Fingers open the drawers of a small period cabinet by a hanging handle, which falls back by its own weight and swings up when lifted. It hangs in a post's slot, 4.3 wide, on a 1.5 mm slotted spring pin (ISO 8752), driven into the post, that crosses the slot 3.5 above its floor and 7 out from a flat plate on the drawer; below the pin there is 33 of flat panel before a moulded edge. The worst pull is 150 N, straight out. Three go on each cabinet, so 60 a year, too few to pay for tooling of their own.

A casting would need a pattern, so the handle is flat instead: laser-cut from C260 brass plate 3.42 thick, then tumbled so its edges are kind to fingers. The shape does the gripping. A stem 4 wide widens into a fishtail 16 across, which a fingertip can hook behind.

The whole piece is 25.5 long with its eye 23 above the tip, so it hangs well inside the 33 of flat panel. The stem has 0.15 of play each side in the slot. Its rounded end reaches 2.5 past the pin, about 3 at the corners, and turns freely above the slot's floor.

The eye runs through the edge, across the stem, so it can't be cut by the laser and is drilled afterwards in a jig. The spring pin is 1.7 to 1.8 across before it is driven, and between the post's cheeks it springs back toward that. So the eye is drilled 1.9, which clears the widest pin by 0.1; at 1.7 it would have no sure clearance and might bind, and the handle then wouldn't fall back. It leaves 0.76 of brass on each face: 150/(2 × 0.76 × 4) = 25 MPa, low for this brass.

The part in FreeCAD (millimetres):

```python
"""Drop."""

import math

import FreeCAD as App
import Part
from FreeCAD import Vector

FIT = 0.1
OVER = 50  # run-out of open cuts
PIN_D = 1.8  # the 1.5 spring pin at its widest, before it is driven
DROP_T, DROP_EYE, DROP_HOLE = 3.42, 23, PIN_D + FIT


def radius_arc(start, end, radius):
    """Minor arc that bulges to the left of its chord, or to the right if radius < 0."""
    a, b = Vector(*start), Vector(*end)
    chord = b - a
    sag = abs(radius) - math.sqrt(radius**2 - (chord.Length / 2) ** 2)
    left = Vector(-chord.y, chord.x, 0).normalize()
    middle = (a + b) * 0.5 + left * math.copysign(sag, radius)
    return Part.Arc(a, middle, b).toShape()


# half of the outline, from the tip up to the rounded end
half = Part.Wire([
    radius_arc((0, 0), (3, 1.5), 5),
    radius_arc((3, 1.5), (8, 4.5), -4),
    radius_arc((8, 4.5), (5.5, 5.5), -2),
    radius_arc((5.5, 5.5), (4.5, 6.5), 1.5),
    radius_arc((4.5, 6.5), (2.2, 14), -9),
    Part.LineSegment(Vector(2.2, 14), Vector(3, 15.5)).toShape(),
    radius_arc((3, 15.5), (2, 17), -2),
    Part.LineSegment(Vector(2, 17), Vector(2, 24)).toShape(),
    radius_arc((2, 24), (0, 25.5), -2.1),
])
outline = Part.Wire([half, half.mirror(Vector(0, 0, 0), Vector(1, 0, 0))])
drop = Part.Face(outline).extrude(Vector(0, 0, DROP_T))

# the eye runs out to both sides from the middle
center = Vector(0, DROP_EYE, DROP_T / 2)
eye = [
    Part.makeCylinder(DROP_HOLE / 2, OVER, center, Vector(side, 0, 0))
    for side in (1, -1)
]

result = drop.cut(eye)
Part.show(result)
```
